A robot's head turns on one servo and nods on a second above it; this part stands on the first one's disc and holds the second by its tail, which points down. Measured from the nodding axis, the disc's face is 46 mm below; it is 22 mm in diameter, with eight M2 threads on 16 mm and a centre screw whose head is 5.7 mm wide and 1.65 mm high. The upper servo's flange faces are 32 mm apart, with M2.5 threads at 28 mm below the axis, ±15 mm, and 35.8 mm below, ±8.5 mm; its raised middles are 22 mm wide and end at 31 mm, its tail at 38.6 mm. Neck and camera weigh 0.17 kg, the turning servo stalls at 3.4 N m, and three are wanted each year.

A U that grips the servo's tail and stands on the disc needs just two bends, in 2 mm 5052-H32.

- The web's underside is 46 mm below the nodding axis, on the disc. Its upper face is 5.4 mm below the servo's tail, which leaves room for the 1.6 mm heads of the ring screws.
- Those screws go in first, then the servo slides down between the cheeks.
- The cheeks are 32.2 mm apart, 0.2 mm wider than the servo, and 36 mm wide.
- They end 24 mm below the axis, so the nodding discs stay free. A 23 mm notch in each clears the raised middle.
- Four screws a side hold the servo.
- The eight ring screws carry 3.4 / (0.008 × 8) = 53 N each at stall, and centre the web, with 0.1 mm of play round each. A 6.2 mm centre hole clears the disc's screw head by 0.25 mm all round.

CAD program (FreeCAD, mm):

```python
"""Neck bracket, drawn upside down: the origin is on the nodding axis, which runs along x, and +z points down to the turning servo's disc."""

import math
import FreeCAD as App
import Part
from FreeCAD import Vector

THICK = 2
CLEAR = {2: 2.2, 2.5: 2.7, 3: 3.3, 4: 4.3}
PILOT_HOLE = 6.2  # clears the head of the disc's centre screw
PLAY = 0.2  # the room between the cheeks is this much wider than the servo, which bears on the output side


class Servo:
    """A servo's name and sizes."""

    def __init__(self, name, width, nose, tail, thick, face, flange, core, pad, pad_end,
                 disc, ring, thread, row, holes, tail_hole, socket):
        self.name = name
        self.width = width
        self.nose = nose
        self.tail = tail
        self.thick = thick
        self.face = face
        self.flange = flange
        self.core = core
        self.pad = pad
        self.pad_end = pad_end
        self.disc = disc
        self.ring = ring
        self.thread = thread
        self.row = row
        self.holes = holes
        self.tail_hole = tail_hole
        self.socket = socket


SMALL = Servo("RX28", width=35.6, nose=12, tail=38.6, thick=35.5, face=16, flange=4, core=24.4, pad=22, pad_end=31,
              disc=22, ring=16, thread=2, row=15, holes=(6, -11, -28), tail_hole=(8.5, -35.8), socket=-20)
PAD_ROOM = 0.5  # round the raised middle of a servo's face
NECK = 46
BRACKET_WIDE, BRACKET_END = 36, 24
X = Vector(1, 0, 0)
Z = Vector(0, 0, 1)


def ring(servo, count=8):
    """The screws of a disc: all eight, the six toward +y, or every other one."""
    turns = {8: range(8), 6: range(-1, 5), 4: range(0, 8, 2)}[count]
    return [(servo.ring / 2 * math.cos(a), servo.ring / 2 * math.sin(a)) for a in (math.radians(22.5 + 45 * k) for k in turns)]


def flange_holes(servo, rows=(), tail=False):
    """Pairs of a flange's holes, by their row from the nose, and the pair at the tail."""
    pairs = [(servo.row, servo.holes[k]) for k in rows] + [servo.tail_hole] * tail
    return [(s * x, y) for x, y in pairs for s in (-1, 1)]


def arch(half, bottom, top, corner, length):
    """A block centred on the z axis, with its two top edges along y rounded."""
    block = Part.makeBox(2 * half, length, top - bottom, Vector(-half, -length / 2, bottom))
    edges = [e for e in block.Edges
             if abs(e.CenterOfMass.z - top) < 1e-6 and abs(abs(e.CenterOfMass.x) - half) < 1e-6]
    return block.makeFillet(corner, edges)


def clasp_half(servo):
    """Half the inside width of a bracket over a servo's two flanges."""
    return servo.face + PLAY / 2


def notch(servo):
    """Half the width and the length of the room that a bracket leaves for a servo's raised middle."""
    return servo.pad / 2 + PAD_ROOM, servo.pad_end + PAD_ROOM


reach = NECK

half, rise, (slot, slot_long) = clasp_half(SMALL), reach - THICK, notch(SMALL)
outside = half + THICK

# the bent strip
bracket = arch(outside, BRACKET_END, reach, 2 * THICK, BRACKET_WIDE)
bracket = bracket.cut(arch(half, 0, rise, THICK, BRACKET_WIDE + 2))

# the corners at the ends of the cheeks
corners = [e for e in bracket.Edges
           if abs(e.CenterOfMass.z - BRACKET_END) < 1e-6 and abs(abs(e.CenterOfMass.y) - BRACKET_WIDE / 2) < 1e-6]
bracket = bracket.makeFillet(2, corners)

# the slots and screw holes, through both cheeks
cuts = [arch(slot, 0, slot_long, 1, 2 * outside + 2).rotated(Vector(0, 0, 0), Z, 90)]
for x, y in flange_holes(SMALL, (2,), tail=True):
    cuts.append(Part.makeCylinder(CLEAR[2.5] / 2, 2 * outside + 2, Vector(-outside - 1, x, -y), X))

# the disc's holes
for x, y in ring(SMALL):
    cuts.append(Part.makeCylinder(CLEAR[SMALL.thread] / 2, THICK + 2, Vector(x, y, rise - 1)))
cuts.append(Part.makeCylinder(PILOT_HOLE / 2, THICK + 2, Vector(0, 0, rise - 1)))

result = bracket.cut(cuts).removeSplitter()
Part.show(result)
```
